We need one of the two crossing handles of a punch plier; 10,000 a year. Take the main rivet's axis as datum, x along the grip, y toward its back.

A jaw turns on a 4.98 mm screw at (-20.6, 2.2). A 2.9 mm guide pin sits at (21.6, -0.6). Both clamp the handle's sides on bushes 9.02 mm long. The other handle, 12.02 mm wide, passes through this one at the rivet and swings 27.5° in it. The rivet is 5.98 mm, with a 5 mm neck on the side away from its head.

The second jaw's tail, 9 mm thick, and a 6.3 mm coil spring lie inside the grip. The spring's rear loop, of 1 mm wire, needs an anchor near (88, -18) and pulls with 34 N.

A hand squeezes with 300 N about 84 mm behind the rivet. With some margin, allow for 2.5 kN on the screw and 1 kN on the guide pin. Keep within 125 mm of the rivet. Hands are damp, and the grip must not slip.

The handle must straddle a jaw, a second handle and a spring, so it is a channel pressed from 1.5 mm C45 strip, hardened to 44 HRC and chrome plated against damp hands.

At the screw and guide pin the cheeks sit 9.02 mm apart, on the bushes. Round the rivet they step out 1.6 mm each, which leaves 0.1 mm a side over the other handle. Each step is 4.1 mm long with 2.25 mm inside radii, 1.5 times the thickness, to keep the strip from cracking. The rivet hole is 6 mm in one cheek and 5 mm in the other, for the neck. All holes are pierced after forming so that they line up.

Cheeks about 19 mm deep at the rivet keep plain bending there near 250 MPa. Behind them the channel widens to 17.8 mm for the palm. A 3 mm tab, lanced from the back and bent inward, holds the spring without another part. Its slot yields only about 8.5 mm of strip. A tab of 9.5 mm would be 1 mm too long for that, so this one is about 8.4 mm long from its root along its bends; the 2.4 mm that it reaches rearward is enough to keep the 1 mm wire on. Rings embossed 0.27 mm deep give grip.

CAD program (CadQuery, mm):

```python
"""Outer handle."""

import math
import cadquery as cq

JAW_T = 9
SHEET, SIDE_PLAY, NEST_PLAY = 1.5, 0.01, 0.1
CHEEK = JAW_T / 2 + SIDE_PLAY + SHEET
EYE, EYE_R, GUIDE = (-20.6, 2.2), 6.4, (21.6, -0.6)
CHANNEL = [(23, 8.4, CHEEK, 2.4), (34, 6, 6.8, 5.2), (45, 3.4, 7.6, 6.8), (56, 0.4, 8.1, 7.8), (67, -3.3, 8.5, 8.6),
           (78, -7.9, 8.8, 9.3), (89, -13.8, 8.9, 10), (100, -21.9, 8.8, 10.8), (111, -34, 7.6, 11.8)]
MOUTH, FRONT, FOOT = CHANNEL[0][0], -30, -48
EYE_ENDS, NECK = (45, 225), (-12.3, 6.7)
CHEEK_EDGE = [(-5, 9.5), (3, 10), (15, 8.3), (MOUTH, 6)]
RIM = [(-20.5, -5.3), (-13, -7.6), (-2, -9.3), (10, -9.1), (28, -7.9), (42, -8.7), (58, -11.6), (76, -16.8), (92, -23.1), (104, -29)]
CROWN_FRONT, MOUTH_R, TIP = (26, 9), 3, (109, -30.8)
JOGGLE, JOGGLE_R = SHEET + NEST_PLAY, 1.5 * SHEET
JOGGLE_FRONT, JOGGLE_REAR, JOGGLE_SLANT, JOGGLE_TOP = -16.6, 18.4, 15, 12
TAB = [(87.7, -12.5), (88.7, -19.3), (91.1, -21.4)]  # along its bends no longer than the strip from its slot
TAB_W, TAB_R, TAB_END_R = 3, 2.25, 1.2
LANCE_X, LANCE_W = (88, 95), 3.4
RINGS, RING_START, RING_PITCH, RING_TURN = 8, 15, 8, 50
GRIP_R, TAB_RING, RING_D, CROWN_RING_D, BEAD_R, RING_DEPTH, LINE_DEPTH = 8.5, 7, 3.1, 2.3, 0.5, 0.27, 0.15
DASH, RAY, RAY_TURN, RAY_LEAN = 2.4, 3, 24, 58
PIVOT_HOLE = 6
GUIDE_HOLE = 3
PLAY = 0.02
MAIN_RIVET = [(8.2, 2.5), (PIVOT_HOLE - PLAY, 2 * (CHEEK + JOGGLE) - SHEET), (5, SHEET), (8.2, 1.8)]
SCREW_D = 5
HOLES = [(EYE, SCREW_D, SCREW_D), (GUIDE, GUIDE_HOLE, GUIDE_HOLE)]
OUTER_HOLES = HOLES + [((0, 0), PIVOT_HOLE, MAIN_RIVET[2][0])]
MID = CHEEK + JOGGLE + MAIN_RIVET[0][1]

# the crown's spline, with its parameter at each section of the channel
CROWN_AT = [0.0]
for (x0, y0, *_), (x1, y1, *_) in zip(CHANNEL, CHANNEL[1:]):
    CROWN_AT.append(CROWN_AT[-1] + math.hypot(x1 - x0, y1 - y0))
CROWN = cq.Edge.makeSpline([cq.Vector(x, y) for x, y, *_ in CHANNEL], parameters=CROWN_AT)


def form(inset):
    """All that the channel and its cheeks wrap, inset from their outside."""
    sections = []
    for (x, y, half, depth), at in zip(CHANNEL, CROWN_AT):
        sink = inset / CROWN.tangentAt(at, mode="parameter").x
        w, d, base = half - inset, depth - sink, y - depth
        section = (
            cq.Workplane("YZ", origin=(x, 0, 0))
            .bezier([(base, w), (base + d * 4 / 3, w), (base + d * 4 / 3, -w), (base, -w)])
            .lineTo(FOOT, -w)
            .lineTo(FOOT, w)
            .close()
        )
        sections.append(section.val())
    channel = cq.Workplane(obj=cq.Solid.makeLoft(sections))
    way = cq.Vector(-1, math.tan(math.radians(25)), 0) * (MOUTH - FRONT)
    return channel.union(cq.Solid.extrudeLinear(channel.faces("<X").val(), way))


GRIP = form(0).val()


def bulge(inset):
    """The outer handle's cheeks step out by one sheet, to pass over the inner handle's."""
    r1, r2, low = JOGGLE_R + inset, JOGGLE_R + SHEET - inset, CHEEK - inset
    turn = math.acos(1 - JOGGLE / (r1 + r2))
    run, top = (r1 + r2) * math.sin(turn), low + JOGGLE
    step = [
        (0, low),
        (r1 * math.sin(turn / 2), low + r1 * (1 - math.cos(turn / 2))),
        (r1 * math.sin(turn), low + r1 * (1 - math.cos(turn))),
        (run - r2 * math.sin(turn / 2), top - r2 * (1 - math.cos(turn / 2))),
        (run, top),
    ]
    back = [(x, -y) for x, y in reversed(step)]

    def section(y):
        return (
            cq.Workplane("XZ", origin=(0, y, 0))
            .moveTo(*step[0])
            .threePointArc(step[1], step[2])
            .threePointArc(step[3], step[4])
            .lineTo(60, top)
            .lineTo(60, -top)
            .lineTo(*back[0])
            .threePointArc(back[1], back[2])
            .threePointArc(back[3], back[4])
            .close()
        )

    front = section(JOGGLE_TOP - inset).extrude(JOGGLE_TOP - FOOT).translate((JOGGLE_FRONT, 0, 0))
    rear = section(60).extrude(120).rotate((0, 0, 0), (0, 0, 1), 180 + JOGGLE_SLANT).translate((JOGGLE_REAR, 0, 0))
    return front.intersect(rear)


def handle_outline():
    """The side of a handle, to which the pressing is trimmed."""
    angles = [math.radians(a) for a in (EYE_ENDS[0], sum(EYE_ENDS) / 2, EYE_ENDS[1])]
    eye = cq.Edge.makeThreePointArc(
        *[cq.Vector(EYE[0] + EYE_R * math.cos(a), EYE[1] + EYE_R * math.sin(a)) for a in angles]
    )
    neck = cq.Edge.makeTangentArc(eye.startPoint(), eye.tangentAt(0) * -1, cq.Vector(*NECK))
    edge = cq.Edge.makeSpline(
        [cq.Vector(*p) for p in (NECK, *CHEEK_EDGE)],
        tangents=[neck.tangentAt(1), cq.Vector(1, -0.32)],
        scale=False,
    )
    rim = cq.Edge.makeSpline(
        [eye.endPoint()] + [cq.Vector(*p) for p in RIM],
        tangents=[eye.tangentAt(1), cq.Vector(1, -0.53)],
        scale=False,
    )
    tip = cq.Edge.makeTangentArc(rim.endPoint(), rim.tangentAt(1), cq.Vector(*TIP))

    # the mouth's arc touches the cheek's edge and the line up to the crown
    corner, crown_front = cq.Vector(*CHEEK_EDGE[-1]), cq.Vector(*CROWN_FRONT)
    rise = (crown_front - corner).normalized()
    out = cq.Vector(-rise.y, rise.x, 0)

    def centre(at):
        way = edge.tangentAt(at)
        return edge.positionAt(at) + cq.Vector(-way.y, way.x, 0) * MOUTH_R

    near, far = 0.5, 1.0
    for _ in range(50):
        at = (near + far) / 2
        if (centre(at) - corner).dot(out) > MOUTH_R:
            near = at
        else:
            far = at
    mouth_end = centre(near) - out * MOUTH_R
    cheek = edge.trim(edge.paramAt(0), edge.paramAt(near))
    mouth = cq.Edge.makeTangentArc(cheek.endPoint(), cheek.tangentAt(1), mouth_end)

    corners = [mouth_end, crown_front, cq.Vector(TIP[0], CROWN_FRONT[1]), cq.Vector(*TIP)]
    lines = [cq.Edge.makeLine(a, b) for a, b in zip(corners, corners[1:])]
    return cq.Face.makeFromWires(cq.Wire.assembleEdges([neck, cheek, mouth, *lines, tip, rim, eye]))


def spot(along, turn):
    """The tangent plane of the grip, so far along its crown and so many degrees round it."""
    share = along / CROWN.Length()
    at, way = CROWN.positionAt(share), CROWN.tangentAt(share)
    out = cq.Vector(-way.y, way.x, 0)
    ray = out * math.cos(math.radians(turn)) + cq.Vector(0, 0, 1) * math.sin(math.radians(turn))
    start = at - out * GRIP_R
    inner = cq.Edge.makeLine(start, start + ray * (2 * GRIP_R)).intersect(GRIP)
    end = max(inner.Vertices(), key=lambda v: (v.Center() - start).dot(ray))
    point = end.Center()
    normal = min(GRIP.Faces(), key=lambda f: f.distance(end)).normalAt(point)
    return cq.Plane(point, way - normal * way.dot(normal), normal)


def embossed():
    """The outer form with the grip's pattern sunk into it: three rows of rings, joined by short lines."""
    rings, lines = [], []
    for i in range(RINGS + 1):
        along = RING_START + i * RING_PITCH
        if i != TAB_RING:
            rings.append((spot(along, 0), CROWN_RING_D))
        for side in (1, -1) if i < RINGS else ():
            rings.append((spot(along + RING_PITCH / 2, side * RING_TURN), RING_D))
            lines += [(spot(along + RING_PITCH * k / 4, side * RAY_TURN), RAY, side * lean) for k, lean in ((1, RAY_LEAN), (3, -RAY_LEAN))]
            if i % 2 == 0:
                lines.append((spot(along + RING_PITCH, side * RING_TURN), DASH, 0))
    marks = [
        cq.Solid.makeTorus(d / 2, BEAD_R).moved(cq.Location(plane) * cq.Location((0, 0, BEAD_R - RING_DEPTH)))
        for plane, d in rings
    ]
    marks += [
        cq.Solid.makeCylinder(BEAD_R, length, cq.Vector(-length / 2, 0, 0), cq.Vector(1, 0, 0)).moved(
            cq.Location(plane) * cq.Location((0, 0, BEAD_R - LINE_DEPTH), (0, 0, 1), lean)
        )
        for plane, length, lean in lines
    ]
    return cq.Workplane(obj=GRIP.cut(*marks).clean())


def lance():
    """The slot that the tab leaves in the back of the grip."""
    return (
        cq.Workplane("XZ")
        .center(sum(LANCE_X) / 2, 0)
        .rect(LANCE_X[1] - LANCE_X[0], LANCE_W)
        .extrude(-FOOT)
        .edges("|Y and >X")
        .fillet(TAB_END_R)
    )


def tab():
    """The hook for the spring, bent in from that slot."""
    points = [cq.Vector(*p) for p in TAB]
    path = cq.Wire.makePolygon(points).fillet(TAB_R)
    return (
        cq.Workplane(cq.Plane(points[0], (0, 0, 1), points[1] - points[0]))
        .rect(TAB_W, SHEET)
        .sweep(path)
        .faces(cq.selectors.NearestToPointSelector((*TAB[-1], 0)))
        .edges(">Z or <Z")
        .fillet(TAB_END_R)
        .intersect(form(RING_DEPTH))
    )


outside = embossed().union(bulge(0))
inside = form(SHEET).union(bulge(SHEET))
holes = OUTER_HOLES

blank = cq.Solid.extrudeLinear(handle_outline().translate(cq.Vector(0, 0, -MID)), cq.Vector(0, 0, 2 * MID))
part = cq.Workplane(obj=blank).intersect(outside).cut(inside)
for side, way in ((1, -1), (2, 1)):
    for hole in holes:
        part = part.cut(cq.Workplane("XY").moveTo(*hole[0]).circle(hole[side] / 2).extrude(way * MID))

result = part.cut(lance()).union(tab())
```
